A welded outdoor station needs a support for the outer edge of the shelf that carries its reel drive. It spans two corner posts whose facing sides are 1,100 mm apart. The 10 mm steel shelf has its underside 1,188 mm above the frame's underside, reaches 20 mm outside the posts' inner plane, and rests here over the last 280 mm before the rear post. A removable side panel has a rim that comes in to 34 mm outside that same plane. The part takes half the weight of a 22 kg gearmotor and, from the chain's pull, a tilting couple of 0.4 kN m in the vertical plane along its length. Fifty are needed a year.

The part must fit within 34 mm sideways and resist bending in the vertical plane. I use S235 rectangular tube, 40 × 30 × 3 mm, standing on its 30 mm side. That leaves 4 mm to the panel's rim, and the shelf's 20 mm edge still lies on steel with room for a weld. A 50 mm square tube would foul the panel.

The section modulus about the strong axis is close to 3,800 mm³. If this tube took the whole couple at one section, the stress would be 400,000 / 3,800 = 105 MPa, under half of S235's yield. The gearmotor's weight adds little.

Both ends are sawn square at 1,100 mm and butt against the posts for welding. It has no holes, because everything it carries is welded to it.

The model, in CadQuery:

```python
"""Shelf tube. Carries the reel's drive, inside the side panel's rim. x runs from the front post to the rear one, and y is up."""

import cadquery as cq

DEPTH = 1200
TUBE, TUBE_WALL, TUBE_R = 50, 3, 4
CROSS_L = DEPTH - 2 * TUBE
BEAM = (40, 30)

width, height = BEAM

bore = (
    cq.Workplane("YZ")
    .rect(width - 2 * TUBE_WALL, height - 2 * TUBE_WALL)
    .extrude(CROSS_L)
    .edges("|X")
    .fillet(TUBE_R - TUBE_WALL)
)

tube = (
    cq.Workplane("YZ")
    .rect(width, height)
    .extrude(CROSS_L)
    .edges("|X")
    .fillet(TUBE_R)
    .cut(bore)
)

result = tube
```
